At each end of a robot's elbow travel, a cast lug 22 mm thick may arrive at full speed and must be stopped by a replaceable piece that absorbs 960 J in about 21 mm at roughly 50 kN, so that the castings survive. The piece lies flat on a machined seat: the lug meets it at 0, a step 15.5 mm high backs it at 72 mm, and two M5 threads lie at 63 mm, 9 mm to either side of the line of push. The seat leaves 40 mm to either side of that line. With two per robot, that makes 3,000 a year, and the screws must not carry the blow.

960 J at 50 kN needs about 19 mm of crush, far more than a solid steel block would give. A ring does it: it flattens by bending, at a fairly steady force. I cut it from 15.88 mm S355 plate by laser, in one piece with its tab.

The ring is 56 mm outside and 39 mm inside, a wall of 8.5 mm, so its hole can close by 21 mm with room left. The seat leaves it 12 mm to spread on each side. The lug meets a flat nose 18 mm wide. Behind, a 36 mm wide tab stands square against the step and carries the push. The two M5 screws pass through clearance holes and only hold the piece down, with their heads sunk 6 mm.

Force and travel are estimates; a crush test on a press will settle the wall.

CAD program (build123d, mm):

```python
"""Elbow stop."""

import math
from collections import defaultdict, namedtuple
from build123d import *

Z = Vector(0, 0, 1)
CENTRE = (0, 0)
PITCH = {3: 0.5, 4: 0.7, 5: 0.8, 6: 1, 8: 1.25, 10: 1.5, 12: 1.75, 16: 2}
CLEAR = {3: 3.4, 4: 4.5, 5: 5.5, 6: 6.6, 8: 9, 10: 11, 12: 13.5, 16: 17.5}
SINK = {3: 6.5, 4: 7.5, 5: 10, 6: 11, 8: 15, 10: 18, 12: 20, 16: 26}
STOCK = 3  # on the machined faces of castings
LEAD = 0.5  # lead-in chamfer
DISC_WIDTH = 4
Faced = namedtuple("Faced", "way at circles")
Pocket = namedtuple("Pocket", "way at circles depth")
Bored = namedtuple("Bored", "way at spots d depth lead island", defaults=[LEAD, 0])
Drilled = namedtuple("Drilled", "way at spots d depth")
Sunk = namedtuple("Sunk", "way at spots d depth")
Reamed = namedtuple("Reamed", "way at spots d depth spare", defaults=[2])  # spare: how much deeper the drill goes
Tapped = namedtuple("Tapped", "way at spots d depth fine", defaults=[0])  # fine: the pitch, if it is not the coarse one
Backed = namedtuple("Backed", "way at radius d arcs")  # a land behind a flange, from this radius outward, left by a disc cutter of diameter d on each arc (from, to)
Turned = namedtuple("Turned", "outside inside grooves", defaults=[(), ()])  # (diameter, z) corners, z rising; a groove is (circlip, z where it starts)
Sheet = namedtuple("Sheet", "thickness outline holes windows bends", defaults=[(), (), ()])


def sin(degrees):
    return math.sin(math.radians(degrees))


def cos(degrees):
    return math.cos(math.radians(degrees))


def polar(radius, angle, centre=CENTRE):
    return centre[0] + radius * cos(angle), centre[1] + radius * sin(angle)


def grid(us, vs):
    return [(u, v) for u in us for v in vs]


def level(way, at):
    return Plane.YZ.offset(at) if way.X else Plane.XZ.offset(-at) if way.Y else Plane.XY.offset(at)


def seat(way, at, spot=CENTRE):
    """The place whose z points along `way` from a spot on a face."""
    plane = level(way, at)
    return Plane(plane.from_local_coords(spot), x_dir=plane.x_dir, z_dir=way).location


def belt(circles):
    """The outline of a belt drawn anticlockwise round the circles."""
    if len(circles) == 1:
        return Pos(*circles[0][:2]) * Face(Wire.make_circle(circles[0][2]))
    pairs = list(zip(circles, circles[1:] + circles[:1]))
    normals = [math.degrees(math.atan2(b[1] - a[1], b[0] - a[0]) - math.acos((a[2] - b[2]) / math.dist(a[:2], b[:2]))) for a, b in pairs]
    edges = []
    for k, (a, b) in enumerate(pairs):
        wrap = (normals[k] - normals[k - 1]) % 360
        edges.append(Edge.make_three_point_arc(*(polar(a[2], normals[k - 1] + wrap * f, a) for f in (0, 0.5, 1))))
        edges.append(Edge.make_line(polar(a[2], normals[k], a), polar(b[2], normals[k], b)))
    return Face(Wire(edges))


def rounded(points):
    """A polygon through (u, v) or (u, v, corner radius)."""
    with BuildSketch() as sketch:
        Polygon(*(p[:2] for p in points), align=None)
        for u, v, radius in (p for p in points if len(p) > 2):
            fillet(sketch.vertices().sort_by_distance((u, v, 0))[0], radius)
    return sketch.face()


def steps(z, *runs):
    """The corners of a stepped profile from z on: each run is (diameter, z where it ends)."""
    points = []
    for diameter, end in runs:
        points += [(diameter, z), (diameter, end)]
        z = end
    return points


def half_section(shape, lead=LEAD):
    """A turned piece's (radius, z) outline, anticlockwise, with its square outer edges chamfered."""
    inside = shape.inside or [(0, shape.outside[0][1]), (0, shape.outside[-1][1])]
    loop = [Vector(d / 2, z) for d, z in dict.fromkeys([*shape.outside, *inside[::-1]])]
    points = []
    for before, here, after in zip(loop[-1:] + loop, loop, loop[1:] + loop[:1]):
        a, b = here - before, after - here
        if lead and here.X and a.normalized().cross(b.normalized()).Z > 0.999 and min(a.length, b.length) > 2.2 * lead:
            points += [here - a.normalized() * lead, here + b.normalized() * lead]
        else:
            points.append(here)
    return [(p.X, p.Y) for p in points]


def revolved(outside, inside=(), lead=0):
    with BuildPart() as part:
        with BuildSketch(Plane.XZ):
            Polygon(*half_section(Turned(outside, inside), lead), align=None)
        revolve(axis=Axis.Z)
    return part.solid()


def thread_pitch(hole):
    return hole.fine or PITCH[hole.d]


def drill_depth(hole):
    """How deep the drill's full diameter goes."""
    return hole.depth + (3 * thread_pitch(hole) if isinstance(hole, Tapped) else hole.spare if isinstance(hole, Reamed) else 0)


def drill_size(hole):
    return round(hole.d + 0.01 - (thread_pitch(hole) if isinstance(hole, Tapped) else 0.2 if isinstance(hole, Reamed) else 0), 1)


def swath(radius, width, start, end):
    with BuildSketch() as sketch:
        if end - start < 360:
            SlotArc(Edge.make_circle(radius, start_angle=start, end_angle=end), width)
        else:
            Circle(radius + width / 2)
            Circle(radius - width / 2, mode=Mode.SUBTRACT)
    return sketch.face()


def cutters(feature):
    """What a feature takes away."""
    way, at = feature[:2]
    if isinstance(feature, Faced):
        return [Solid.extrude(level(way, at) * belt(feature.circles), way * 3 * STOCK)]
    if isinstance(feature, Pocket):
        return [Solid.extrude(level(way, at) * belt(feature.circles), way * -feature.depth)]
    if isinstance(feature, Backed):
        return [Solid.extrude(level(way, at) * swath(feature.radius + feature.d / 2, feature.d, *arc), way * -DISC_WIDTH) for arc in feature.arcs]
    d, depth = feature.d, feature.depth
    profile = steps(-depth, (d, 0))
    if isinstance(feature, Bored) and feature.lead:
        profile = [(d, -depth), (d, -feature.lead), (d + 2 * feature.lead, 0)]
    if drill_depth(feature) > depth:
        profile = steps(-drill_depth(feature), (drill_size(feature), -depth)) + profile
    if isinstance(feature, (Drilled, Tapped, Reamed)):
        profile = [(0, -drill_depth(feature) - 0.3 * drill_size(feature))] + profile
    hole = revolved(profile, steps(-depth, (feature.island, 0)) if isinstance(feature, Bored) else ())
    return [seat(way, at, spot) * hole for spot in feature.spots]


def machine(features):
    """Cuts the features out of the part that is being built."""
    for kinds in ((Faced, Backed), (Pocket, Bored), (Sunk,), (Drilled,), (Reamed, Tapped)):
        if solids := [solid for feature in features if isinstance(feature, kinds) for solid in cutters(feature)]:
            add(solids, mode=Mode.SUBTRACT, clean=False)


BEND_RADIUS, BEND_K = 1.5, 0.43  # inside radius in thicknesses


def allowance(thickness, angle):
    return math.radians(abs(angle)) * (BEND_RADIUS + BEND_K) * thickness


def flat_blank(sheet):
    with BuildSketch() as blank:
        add(rounded(sheet.outline))
        for window in sheet.windows:
            add(rounded(window), mode=Mode.SUBTRACT)
        for u, v, diameter in sheet.holes:
            with Locations((u, v)):
                Circle(diameter / 2, mode=Mode.SUBTRACT)
    return blank.face()


def folded(sheet):
    """The panels and bends of a sheet piece, folded from the first bend's parent outward."""
    t, zones = sheet.thickness, []
    for bend in sheet.bends:
        a, b = Vector(bend.start), Vector(bend.end)
        zones.append((a, b, Z.cross(b - a).normalized() * allowance(t, bend.angle) / 2, bend.angle))
    blank = flat_blank(sheet)
    for a, b, half, _ in zones:
        blank = Sketch((blank - Face(Wire.make_polygon([a - half, b - half, b + half, a + half]))).faces())
    panels, places, solids = blank.faces(), defaultdict(Location), []
    for a, b, half, angle in zones:
        parent, child = (next(k for k, p in enumerate(panels) if p.is_inside((a + b) / 2 + half * side)) for side in (-1.1, 1.1))
        axis = Axis(a - half + Z * t * (1 + BEND_RADIUS if angle > 0 else -BEND_RADIUS), (b - a) * angle)
        edge = Face(Wire.make_polygon([a - half, b - half, b - half + Z * t, a - half + Z * t]))
        solids.append(places[parent] * Solid.revolve(edge, abs(angle), axis))
        places[child] = places[parent] * Location(axis.position, axis.direction, abs(angle)) * Pos(-axis.position - half * 2)
    return solids + [places[k] * Solid.extrude(p, Z * t) for k, p in enumerate(panels)]


CrushRing = namedtuple("CrushRing", "outside bore nose length")
ELBOW_RING = CrushRing(56, 39, 18, 72)  # 50 kN: 960 J in 21 mm
RING_THICK = 15.88
RING_TAB = 36
RING_SINK = 6


def tab_spots(crush):
    return grid([crush.length - 9], (-RING_TAB / 4, RING_TAB / 4))


def crush_ring(crush):
    """From its nose along x"""
    radius, nose, tab = crush.outside / 2, crush.nose / 2, RING_TAB / 2
    start, end = 180 - math.degrees(math.asin(nose / radius)), math.degrees(math.asin(tab / radius))
    quarter = (end - start) / 4
    round_side = [(*polar(radius / cos(quarter), start + k * quarter, (radius, 0)), radius - 0.5) for k in (1, 3)]
    side = [(0, nose), polar(radius, start, (radius, 0)), *round_side, polar(radius, end, (radius, 0)), (crush.length, tab)]
    return Sheet(RING_THICK, [(u, -v, *rest) for u, v, *rest in side] + side[::-1], [(radius, 0, crush.bore)])


def tab_holes(crush):
    return [Sunk(Z, RING_THICK, tab_spots(crush), SINK[5], RING_SINK), Drilled(Z, RING_THICK - RING_SINK, tab_spots(crush), CLEAR[5], RING_THICK - RING_SINK + 0.5)]


sheet = crush_ring(ELBOW_RING)
features = tab_holes(ELBOW_RING)

with BuildPart() as part:
    add(folded(sheet))
    machine(features)

result = part.part
```
